- Joins a robot's turning column to the motor and reducer that turn it. Datum: the motor's mounting face, on the vertical axis; z is down.
- Column: flat ring at z −7, 180 mm pilot bore above it, twelve M10 threads and an 8 mm dowel on a 236 mm circle.
- Motor: comes from above, flange 165 mm across corners, 110 mm pilot, four M8 on a 145 mm circle.
- Reducer: comes from below, seats at z 58, 160 mm pilot starting at z 28, sixteen M8 on a 175 mm circle, 189 mm outside.
- A 50 × 7 mm lip seal runs on the 35 mm input gear and keeps the reducer's grease from the motor. Grease is refilled from above.
- A hose clamp hangs below by two M5 screws, 14 mm apart at radius 118.
- Loads: 1,950 N m of torque, 2.3 kN m of tilt.
- 600 a year.

Motor, seal and reducer must share one axis, so all their seats belong in one round part. It is cast in ductile iron with stock all over and turned from both sides.

From the top there is a 170 mm bore that passes the 165 mm motor flange, then the 110 mm pilot, the seal's 50 mm seat and a 40 mm way for the gear. An 18 mm wall separates motor and grease, and the motor's threads stop 10 mm deep so they do not break through. One threaded hole at radius 71 lets grease in. Below is the 160 mm pilot in a body of 201 mm diameter, which leaves metal round the M8 threads.

The 260 mm flange is 12 mm thick. Twelve M10 screws hold by friction: 12 × 48 kN × 0.15 × 0.118 m ≈ 10 kN m, five times the torque. The spigot centres the joint, so the dowel only clocks it and has a hole with 0.1 mm of play.

The model, in FreeCAD:

```python
"""J1 hub."""

import math
import FreeCAD as App
import Part
from FreeCAD import Vector

J1_MOTOR_Z = 248
LEAD_IN = 0.5
HUB_PLAY = 0.14
DOWEL_PLAY = 0.1                        # over a dowel that only clocks a part which its pilot centres
LOOP_ENDS = (20, 30)
LOOP_SCREWS = (118, 14)
RING_R, RING_Z, HUB_T, HUB_PILOT, HUB_BORE, HUB_PCD = 130, 255, 12, 180, 170, 236   # hub joint
LARGE_PILOT, LARGE_PCD, LARGE_SCREW = 110, 145, 8
RV80_D, RV80_PILOT, RV80_SEAT = 189, 160, 58        # from the motor's face
RV80_CASE_PCD, RV80_CASE_SCREW, RV80_CASE_COUNT = 175, 8, 16
GEAR_HUB = 35
SEAL = (50, 7)
MOTOR_WALL = 18
GREASE_R = 71                           # from the axis to the grease port beside the motor

Z = Vector(0, 0, 1)


def polar(radius, angle):
    return Vector(radius * math.cos(math.radians(angle)), radius * math.sin(math.radians(angle)), 0)


def ring(pcd, count, first=0):
    return [polar(pcd / 2, first + 360 * k / count) for k in range(count)]


def corners(points):
    """For each corner (radius, height, size): where it begins, its middle if it is round, and where it ends.
    A positive size is a radius, a negative one a chamfer."""
    for before, (x, z, *size), after in zip(points[-1:] + points[:-1], points, points[1:] + points[:1]):
        at, size = Vector(x, 0, z), size[0] if size else 0
        a = (Vector(before[0], 0, before[1]) - at).normalize()
        b = (Vector(after[0], 0, after[1]) - at).normalize()
        half = a.getAngle(b) / 2
        leg = size / math.tan(half) if size > 0 else -size
        middle = at + (a + b).normalize() * (size / math.sin(half) - size) if size > 0 else None
        yield at + a * leg, middle, at + b * leg


def outline(points):
    """A face through the points, with their corners rounded or chamfered."""
    turns, edges = list(corners(points)), []
    for (start, middle, end), (following, _, _) in zip(turns, turns[1:] + turns[:1]):
        if middle is not None:
            edges.append(Part.Arc(start, middle, end).toShape())
        elif (end - start).Length > 1e-6:
            edges.append(Part.LineSegment(start, end).toShape())
        if (following - end).Length > 1e-6:
            edges.append(Part.LineSegment(end, following).toShape())
    return Part.Face(Part.Wire(edges))


def turned(profile):
    """Revolves (radius, height) points about the Z axis."""
    return outline(profile).revolve(Vector(0, 0, 0), Z, 360)


PITCH = {8: 1.25}
TAP_DRILL = {8: 6.8}
CLEAR = {10: 11}
POINT = 0.3     # height of a drill's point, in diameters


def through_holes(spots, z, d, depth):
    """Cylinders that rise from height z."""
    return [Part.makeCylinder(d / 2, depth, spot + Z * z) for spot in spots]


def tapped(spots, z, m, depth, upward=False):
    """Blind threaded holes into a face at height z, with the drill's runout and point."""
    r, core = m / 2, TAP_DRILL[m] / 2
    drilled = depth + 2 * PITCH[m]
    hole = turned([(0, 0), (r, 0), (r, -depth), (core, -depth), (core, -drilled),
                   (0, -drilled - POINT * TAP_DRILL[m])])
    if upward:
        hole = hole.rotated(Vector(0, 0, 0), Vector(1, 0, 0), 180)
    return [hole.translated(spot + Z * z) for spot in spots]


def short_of(radius, angle, gap):
    """The point that lies a gap before a radial face, square to it."""
    return App.Rotation(Z, angle).multVec(Vector(radius, -gap, 0))


HUB_SPOTS, HUB_DOWEL = ring(HUB_PCD, 12, 15), [Vector(HUB_PCD / 2, 0, 0)]
HUB_TOP = J1_MOTOR_Z - RING_Z
HUB_BODY_R = RV80_D / 2 + 6
HUB = [(HUB_BORE / 2, HUB_TOP - 5, -1), (HUB_PILOT / 2 - HUB_PLAY / 2, HUB_TOP - 5, -1), (HUB_PILOT / 2 - HUB_PLAY / 2, HUB_TOP),
       (RING_R, HUB_TOP, -1), (RING_R, HUB_TOP + HUB_T, -1), (HUB_BODY_R, HUB_TOP + HUB_T, 4), (HUB_BODY_R, RV80_SEAT, -1),
       (RV80_PILOT / 2, RV80_SEAT, -LEAD_IN), (RV80_PILOT / 2, MOTOR_WALL, 3), (GEAR_HUB / 2 + 2.5, MOTOR_WALL, -LEAD_IN),
       (GEAR_HUB / 2 + 2.5, 8 + SEAL[1]), (SEAL[0] / 2, 8 + SEAL[1]), (SEAL[0] / 2, 7, -LEAD_IN), (LARGE_PILOT / 2, 7),
       (LARGE_PILOT / 2, 0, -LEAD_IN), (HUB_BORE / 2, 0)]

LOOP_SPOTS = [short_of(LOOP_SCREWS[0], -LOOP_ENDS[1], hand * LOOP_SCREWS[1] / 2) for hand in (1, -1)]

hub_screws = through_holes(HUB_SPOTS, HUB_TOP, CLEAR[10], HUB_T)
dowel = through_holes(HUB_DOWEL, HUB_TOP, 8 + DOWEL_PLAY, HUB_T)
case_screws = tapped(ring(RV80_CASE_PCD, RV80_CASE_COUNT, 180 / RV80_CASE_COUNT), RV80_SEAT,
                     RV80_CASE_SCREW, 2 * RV80_CASE_SCREW + 1)
motor_screws = tapped(ring(LARGE_PCD, 4, 45), 0, LARGE_SCREW, 10, upward=True)
loop_clamp = through_holes(LOOP_SPOTS, HUB_TOP, 5, HUB_T)
hub_inlet = through_holes([polar(GREASE_R, -90)], 0, 8, MOTOR_WALL + 4)      # a tube brings it up beside the motor

hub = turned(HUB)
result = hub.cut(hub_screws + dowel + case_screws + motor_screws + loop_clamp + hub_inlet)
Part.show(result)
```
